The part carries and covers a blade that is drawn across film by hand with about 10 N. Datum: the middle of a miniature rail slider's outer face. That face has four M3 threads, 20 mm apart along the travel and 25 across, 4 mm deep. The slider reaches 16 mm above and below, and the bar behind begins 16 mm back.

Against the face runs a steel slide, 14 x 3 mm, from 27 mm above to 44 below, its two lower corners cut off by 2 mm at 45 degrees. Its bent top reaches back over the slider. It is pressed down 6 mm and must stop there. A spring 3 mm thick and 22 long, in a window of the slide 3.3 mm wide from 11 above to 15 below, returns it.

The blade, 9 mm wide and 0.5 thick, is screwed to the slide's front. Its point is 52 below, and it is changed from the front. Film lies 54 below and may rise 1.5. A guard passes 8 mm in front. Travel ends at screws 22.5 above and 5.5 behind the face. 60 a year.

The slide needs a close guide and the point needs cover in front and at the sides, so one milled 6061 plate does both, hard anodised against the slide's rubbing. It is 34 mm wide and 5 thick, and ends 52.5 mm below the datum: 0.5 mm past the point and 1.5 mm over the film.

A channel 14.2 mm wide and 3.2 deep guides the slide with 0.1 mm a side. It closes 50 mm down, where the slide lands after 6 mm. With its corners cut by 2 mm, the slide would land on only 0.2 mm at each side, because its end is then 10 mm wide and the blade's room takes 9.6 mm out of the ledge; deburring would remove that. The slide's designer is therefore asked to cut them by 1 mm, which makes the end 12 mm wide and the landing 1.2 mm a side. The channel's lower corners have 1 mm radius to suit; 2 mm would foul the wider end. A lug in the channel seats the spring, and its underside catches the window's lower end on the way up.

The blade comes out through a front window 9.6 mm wide. Below that, a 1.1 mm shield stays in front of the point. At the top, a flange reaches 15 mm back over the slider to meet the travel screws, and the channel splits it to let the slide's bent top pass.

CAD program (CadQuery, mm):

```python
"""Knife holder."""

import cadquery as cq

CLEAR = {2: 2.4, 3: 3.4, 4: 4.5, 5: 5.5, 6: 6.6}
POCKET_R = 2  # corners of pockets
CHANNEL_R = 1  # the slide lands between these corners; leaves room for its own to be cut by only 1 mm, as asked
SLIDE_PLAY = 0.1
BASE_T = 15
FOOT_H = 20
DECK = FOOT_H + BASE_T
CROSS_ALONG, CROSS_ACROSS = 20, 25  # miniature 15 profile rail
PLATEN_T = 38
TABLE = DECK + PLATEN_T
CELL_T, STRIP_OVER = 15, 0.5  # the film is cut on a strip, set 0.5 above the top of the battery cell that it wraps
FILM_Z = TABLE + CELL_T + STRIP_OVER
FLOAT = 1.5
CROSS_Z = 142.5
HOLDER_W, HOLDER_T, HOLDER_TOP, FLANGE_L, FLANGE_T = 34, 5, 27, 20, 10.5
PLUNGE = 6
SLIDE_W = 14
SLIDE_T = 3
SLIDE_L = 71
LUG_W = 2.8
LUG_H = 4
LUG_TOP = -11
BLADE_L = 27
WINDOW_W, WINDOW_LOW, WINDOW_TOP, SHIELD_T = 9.6, -45.5, -18, 1.1  # the blade comes out here by its blunt end
HOLDER_LOW = CROSS_Z - FILM_Z - FLOAT
CHANNEL_W, CHANNEL_DEEP, CHANNEL_END = SLIDE_W + 2 * SLIDE_PLAY, SLIDE_T + 2 * SLIDE_PLAY, HOLDER_TOP - SLIDE_L - PLUNGE


def pocket(width, low, high, floor, corner=POCKET_R):
    return (
        cq.Workplane("XY", origin=(0, low, floor - FLANGE_L))
        .box(width, high - low, FLANGE_L, centered=(True, False, False))
        .edges("|Z")
        .fillet(corner)
    )


plate = cq.Workplane("XY", origin=(0, -HOLDER_LOW, 0)).box(
    HOLDER_W, HOLDER_TOP + HOLDER_LOW, HOLDER_T, centered=(True, False, False)
)
flange = cq.Workplane("XY", origin=(0, HOLDER_TOP - FLANGE_T, HOLDER_T - FLANGE_L)).box(
    HOLDER_W, FLANGE_T, FLANGE_L, centered=(True, False, False)
)
# the point lies behind a shield
point_room = cq.Workplane("XY", origin=(0, WINDOW_LOW, -SHIELD_T)).box(
    WINDOW_W, BLADE_L, HOLDER_T, centered=(True, True, False)
)
lug = cq.Workplane("XY", origin=(0, LUG_TOP - LUG_H, 0)).box(
    LUG_W, LUG_H, CHANNEL_DEEP, centered=(True, False, False)
)

holder = (
    plate.union(flange)
    .cut(pocket(CHANNEL_W, CHANNEL_END, HOLDER_TOP + FLANGE_T, CHANNEL_DEEP, CHANNEL_R))
    .cut(pocket(WINDOW_W, WINDOW_LOW, WINDOW_TOP, HOLDER_T))
    .cut(point_room)
    .union(lug)
)
holes = (
    cq.Workplane("XY")
    .rarray(CROSS_ALONG, CROSS_ACROSS, 2, 2)
    .circle(CLEAR[3] / 2)
    .extrude(FLANGE_L, both=True)
)

result = holder.cut(holes)
```
